Design the fixed point to which a thin cable bundle is tied on its way to a generator's fuel sender. The bundle is 6 mm thick and runs straight past three places on the painted skid: two on an upright steel web 5 mm thick, and one on top of a 4 mm steel bearer. The web's back is closed in by the rail's cap and the bearer's underside by the floor, so both can be reached from one side only. A nylon tie up to 5 mm wide must pass round bundle and fixing after painting, and the bundle must stay at least 10 mm off the skid in spite of engine vibration, oil and diesel. With three in each set, 600 are needed a year.

A tie needs a way underneath, so the fixing is a small bridge. DC01 strip, 12 x 2 mm, is bent into a hat 82 mm long, with the bundle lying lengthwise on top. The strip is twice as wide as the bundle, which gives it a steady seat.

The top stands 12 mm above the skid. Below it is a gap 10 mm high and 30 mm long, easy to thread with a 5 mm tie even after painting. Each foot is 26 mm long, with 22 mm flat beyond the bend: room for 15 mm of 2 mm fillet weld along each long edge, so that a foot can't turn. Spot welds are ruled out, as no electrode reaches behind the web or under the bearer. Welding leaves no screw to shake loose. The bridge is painted with the skid.

The model, in CadQuery:

```python
"""Skid bridge."""

import cadquery as cq

TIE_H = 12
TIE_W = 12
TIE_T = 2
TIE_FOOT = 26
BRIDGE_L = 30

span = BRIDGE_L
half = span / 2
rise = TIE_H - TIE_T
end = half + TIE_FOOT


def bends(*heights):
    """Selects the bend edges at the given heights, leaving out the ends of the feet."""
    return lambda e: abs(e.Center().x) < end - 1 and any(abs(e.Center().z - h) < 0.01 for h in heights)


result = (
    cq.Workplane("XZ")
    .polyline([
        (-end, 0), (-half, 0), (-half, rise), (half, rise), (half, 0), (end, 0),
        (end, TIE_T), (half + TIE_T, TIE_T), (half + TIE_T, TIE_H),
        (-half - TIE_T, TIE_H), (-half - TIE_T, TIE_T), (-end, TIE_T),
    ])
    .close()
    .extrude(TIE_W / 2, both=True)
    # each bend has the inner radius TIE_T
    .edges("|Y").filter(bends(0, TIE_H)).fillet(2 * TIE_T)
    .edges("|Y").filter(bends(TIE_T, rise)).fillet(TIE_T)
)
```
